Inside a suction pad, this part lies between a steel clamp plate and the lifted metal plate; it keeps the two apart and lets air from the whole face reach the outlet. The clamp plate measures 286 × 176 mm and, from its centre, has 10 mm air holes at (0, 0) and (25, 70) mm and 9 mm screw heads at x = 0 and ±131, y = ±76 mm, which must stay free for a key. At 85 kPa the load is pressed on with up to 5.3 kN, plates may be wet or oily, and 60 parts are needed a year.

Oil rules out natural rubber, so the mat is NBR. It is cut by laser from 2 mm sheet, because 60 a year do not pay for a die, and glued to the clamp plate.

At 250 × 140 mm it ends 1.5 mm short of the screw heads. About 31,500 mm² of rubber remains after the cut-outs, so 5.3 kN presses it with only 0.17 MPa.

A plain sheet would seal against the load and shut off the air. Three channels, 5 mm wide and 30 mm apart, run 190 mm along the mat. A cross channel at x = 25 joins them to the outlet at the mat's edge. The openings at both air holes are 14 mm wide, so a mat glued slightly off its place does not cover a 10 mm hole.

The model, in FreeCAD:

```python
"""Middle face mat."""

import FreeCAD as App
import Part
from FreeCAD import Vector

MIDDLE_L = 310
PAD_W = 200
PAD_R = 12
MAT_T = 2
MAT_INSET = 30
CHANNEL = 5
CHANNEL_PITCH = 30
MIDDLE_PORT = (25, 70)
AIR_BORE = 10


def slot(overall, width, height, y):
    """Round-ended slot along X, centred on x = 0."""
    r = width / 2
    c = overall / 2 - r
    edges = [
        Part.LineSegment(Vector(-c, y - r, 0), Vector(c, y - r, 0)).toShape(),
        Part.Arc(Vector(c, y - r, 0), Vector(c + r, y, 0), Vector(c, y + r, 0)).toShape(),
        Part.LineSegment(Vector(c, y + r, 0), Vector(-c, y + r, 0)).toShape(),
        Part.Arc(Vector(-c, y + r, 0), Vector(-c - r, y, 0), Vector(-c, y - r, 0)).toShape(),
    ]
    return Part.Face(Part.Wire(edges)).extrude(Vector(0, 0, height))


length = MIDDLE_L
port = MIDDLE_PORT

mat_l, mat_w = length - 2 * MAT_INSET, PAD_W - 2 * MAT_INSET
mat = Part.makeBox(mat_l, mat_w, MAT_T, Vector(-mat_l / 2, -mat_w / 2, 0))
corners = [
    e for e in mat.Edges
    if e.BoundBox.ZLength > MAT_T / 2
]
mat = mat.makeFillet(PAD_R, corners)

for y in (-CHANNEL_PITCH, 0, CHANNEL_PITCH):
    mat = mat.cut(slot(mat_l - 2 * CHANNEL_PITCH, CHANNEL, MAT_T, y))
mat = mat.cut(
    Part.makeBox(CHANNEL, mat_w, MAT_T, Vector(port[0] - CHANNEL / 2, -CHANNEL_PITCH, 0))
)

for x, y in (port, (0, 0)):
    mat = mat.cut(Part.makeCylinder((AIR_BORE + 4) / 2, MAT_T, Vector(x, y, 0)))

result = mat.removeSplitter()
Part.show(result)
```
